Behind the brush of a floor scrubber, this wiper gathers the dirty water so that suction can lift it. It hangs on the back of a hood 430 mm long whose wall spans 11 to 25 mm above the floor, on nine buttons at 14, 64 and so on to 414 mm from the right-hand end, 16 mm above the floor; each has a neck 6 mm wide, 4 mm high and 3 mm long, and a head 14 mm wide. The brush wets the floor from 6 to 417 mm, a suction flange begins 26 mm up, and in work the hood sinks 2 mm further, so the wiper must bend and trail; it is changed by hand, and 1,500 a year are needed for new machines.

The wiper must seal on the floor, bend and spring back, and stretch over the buttons without tools. Natural rubber does all three. At 3 mm it fills the necks' length, so it can't flap.

It is a plain strip of 430 × 25 mm, which reaches 6 mm past the wetted path on the right and 13 mm on the left. The lowest 11 mm hang free below the hood and take the 2 mm of bend. The top edge stays 1 mm under the suction flange.

Nine holes of 6.2 × 4 mm fit the necks closely, so the heads hold the strip. Their corners are rounded at 0.5 mm, because a sharp corner would start a tear when a head is pulled through. All of this is a flat outline, and one cutting die makes it from sheet.

The model, in build123d:

```python
"""Blade. x runs to the left, from 222 mm off the right-hand end; y is the height above the floor; z = 0 is the rear face, and the hood lies at z = 3."""

import math
from build123d import *

CUT = Mode.SUBTRACT
HOOD_Y = (-222, 208)
BLADE_T, BLADE_H, KNOBS_Z, BLADE_KNOBS = 3, 25, 16, [-8 + 50 * k for k in range(-4, 5)]
KNOB_H = 4


def oblong(w, h, r=0, at=(0, 0)):
    return [(at[0] + sx * w / 2, at[1] + sy * h / 2, r) for sx, sy in ((-1, -1), (1, -1), (1, 1), (-1, 1))]


def span(x0, x1, y0, y1, r=0):
    return oblong(abs(x1 - x0), abs(y1 - y0), r, ((x0 + x1) / 2, (y0 + y1) / 2))


def corners(points):
    """Each corner of an outline (x, y, radius), anticlockwise: its point, its radius, the ways in and out."""
    points = [(*p, 0)[:3] for p in points]
    if sum(a[0] * b[1] - b[0] * a[1] for a, b in zip(points, points[1:] + points[:1])) < 0:
        points.reverse()
    spots = [Vector(*p[:2]) for p in points]
    return [(p, points[k][2], (p - spots[k - 1]).normalized(), (spots[(k + 1) % len(spots)] - p).normalized()) for k, p in enumerate(spots)]


def outline(points, plane=Plane.XY):
    """A face of straight lines with rounded corners."""
    turns, edges = [], []
    for p, r, a, b in corners(points):
        half = math.radians(a.get_angle(b)) / 2
        reach = r * math.tan(half)
        turns.append((p - a * reach, p + (b - a).normalized() * (r / math.cos(half) - r) if r else None, p + b * reach))
    for (start, middle, end), following in zip(turns, turns[1:] + turns[:1]):
        if middle is not None:
            edges.append(Edge.make_three_point_arc(start, middle, end))
        if (following[0] - end).length > 1e-6:
            edges.append(Edge.make_line(end, following[0]))
    return plane * Face(Wire(edges))


BUTTONHOLES = [oblong(6.2, KNOB_H, 0.5, (y, KNOBS_Z)) for y in BLADE_KNOBS]

with BuildPart() as part:
    extrude(outline(span(*HOOD_Y, 0, BLADE_H)), BLADE_T)
    for shape in BUTTONHOLES:
        extrude(outline(shape), BLADE_T, mode=CUT)

result = part.part
```
